Each side of a robot's upper arm has an opening at the elbow: one for a moving cable loop, the other for a reducer's screws. A cover is needed for both sides. The datum is the elbow's axis on the cover's seat, with Y up along the seat's long axis.

- Each opening is a half circle of 52 mm radius above the datum and a half ellipse reaching 98 mm below it.
- The flat seat round it extends to a 66 mm radius above and at the sides, and to 116 mm below.
- M3 threads, 7 mm deep: (±30, 50), (±58.5, 0), (±49, -54), (0, -108).
- On the cable side, the loop stands up to 6 mm out of the seat near the datum.
- Both sides are opened for cable and drive work.
- Dry air. 300 a year, two to an arm.

The thread pattern is the same on both sides and symmetrical about the long axis, so one cover serves left and right and the operator stocks one spare.

Its outline follows the seat: a half circle of 66 mm radius and a half ellipse, 182 mm long in all. The cable loop needs 6 mm of height, so the cover is domed to 13.5 mm. With a wall of about 3 mm, some 10 mm remains inside at the middle.

I print it in PA12 powder. The dome and its sunk screw seats then need no mould, and even 300 a year is few for one.

Seven M3 screws hold the rim. Each seat is 5 mm above the base, in a recess 8 mm wide for a 7 mm washer. The recess opens to the edge, so the driver comes in square and the head stays below the top of the dome.

CAD program (build123d, mm):

```python
"""Oval cover."""

import math
from build123d import *

FORE, AFT, LEFT, RIGHT, UP, DOWN = (Vector(v) for v in ((1, 0, 0), (-1, 0, 0), (0, 1, 0), (0, -1, 0), (0, 0, 1), (0, 0, -1)))
BELOW = (Align.CENTER, Align.CENTER, Align.MAX)
COVER_WALL = 3
CLEARANCE = {3: 3.4, 4: 4.5, 5: 5.5, 6: 6.6, 8: 9}
HEAD = {2.5: (4.5, 2), 3: (5.5, 2.5), 4: (7, 3), 5: (8.5, 4), 6: (10, 5), 8: (13, 6)}  # ISO 4762: head, key
OVAL_R = 66
OVAL_TAIL = 116
OVAL_SCREWS = [(30, 50), (-30, 50), (58.5, 0), (-58.5, 0), (49, -54), (-49, -54), (0, -108)]
OVAL_CROWN = [(0, 0), (4, 0.5), (6.5, 4), (10, 16), (12.5, 34), (13.5, 54)]  # height, inset


def level(z):
    return Plane.XY.offset(z)


def facing(at, out):
    """A place whose z points along out."""
    return Location(Plane(at, LEFT if abs(out.X) > 0.5 else FORE, out))


def on(plane, points):
    return [plane.from_local_coords((p[0], p[1], 0)) for p in points]


def contour(circles, inset=0.0):
    """The outline that runs anticlockwise round circles (x, y, r) in arcs and tangents; a negative r is a hollow."""
    circles = [(Vector(x, y), r - inset) for x, y, r in circles]
    pairs = list(zip(circles, circles[1:] + circles[:1]))
    normals = [math.atan2((b - a).Y, (b - a).X) - math.acos((r - s) / (b - a).length) for (a, r), (b, s) in pairs]
    edges = []
    for ((a, r), (b, s)), before, after in zip(pairs, normals[-1:] + normals, normals):
        sweep = (after - before) % math.tau if r > 0 else -((before - after) % math.tau)
        ways = [Vector(math.cos(t), math.sin(t)) for t in (before, before + sweep / 2, after)]
        edges += [Edge.make_three_point_arc(*(a + w * r for w in ways)), Edge.make_line(a + ways[2] * r, b + ways[2] * s)]
    return Face(Wire(edges))


def eased(rows, count):
    """Rows at even steps of their first column, on curves that pass through the given ones without overshoot."""
    rates = [[(v - u) / (b[0] - a[0]) for u, v in zip(a, b)] for a, b in zip(rows, rows[1:])]
    slopes = [rates[0], *([2 * p * q / (p + q) if p * q > 0 else 0 for p, q in zip(a, b)] for a, b in zip(rates, rates[1:])), rates[-1]]
    out = []
    for i in range(count):
        s = rows[0][0] + (rows[-1][0] - rows[0][0]) * i / (count - 1)
        k = max(j for j in range(len(rows) - 1) if rows[j][0] <= s)
        h = rows[k + 1][0] - rows[k][0]
        t = (s - rows[k][0]) / h
        out.append([(1 + 2 * t) * (1 - t) ** 2 * a + t * (1 - t) ** 2 * h * p + t * t * (3 - 2 * t) * b + t * t * (t - 1) * h * q
                    for a, b, p, q in zip(rows[k], rows[k + 1], slopes[k], slopes[k + 1])])
    return out


def lofted(sections, ruled=False):
    return Solid.make_loft([s.outer_wire() for s in sections], ruled)


def upright(outline, z0, z1):
    """A plan, extruded from z0 to z1."""
    return Solid.extrude(level(z0) * outline, UP * (z1 - z0))


def cut(*solids):
    add(list(solids), mode=Mode.SUBTRACT)


def holes(spots, out, d, depth):
    """Plain holes in a printed, laser-cut or bought piece."""
    with Locations(*(facing(spot, out) for spot in spots)):
        Cylinder(d / 2, depth, align=BELOW, mode=Mode.SUBTRACT)


def oval(inset=0.0):
    """Half a circle above, half an ellipse below."""
    r = OVAL_R - inset
    return Face(Wire([Edge.make_circle(r, start_angle=0, end_angle=180), Edge.make_ellipse(r, OVAL_TAIL - inset * 1.3, start_angle=180, end_angle=360)]))


outline = oval
crown = OVAL_CROWN
screws = OVAL_SCREWS
m = 3
seat = 5

run = [sum(math.dist(a, b) for a, b in zip(crown[:k], crown[1:])) for k in range(len(crown))]
rows = [row[1:] for row in eased([(s, *point) for s, point in zip(run, crown)], 20)]
rim = outline(0).outer_wire()
outward_ = [(spot, (rim.closest_points(spot)[0] - spot).normalized()) for spot in on(level(0), screws)]

def notches(width, floor):
    return [upright(contour([(*tuple(spot + out * k)[:2], width / 2) for k in (0, 12)]), floor, 40) for spot, out in outward_]
with BuildPart() as room:
    add(lofted([level(z - COVER_WALL - 0.2) * outline(inset + COVER_WALL / 2) for z, inset in rows]))
    cut(*notches(HEAD[m][0] + 6, -5))
with BuildPart() as cover:
    add(lofted([level(z) * outline(inset) for z, inset in rows]))
    cut(room.part)
    cut(*notches(HEAD[m][0] + 2.5, seat))
    holes(on(level(0), screws), DOWN, CLEARANCE[m], 40)

result = cover.part
```
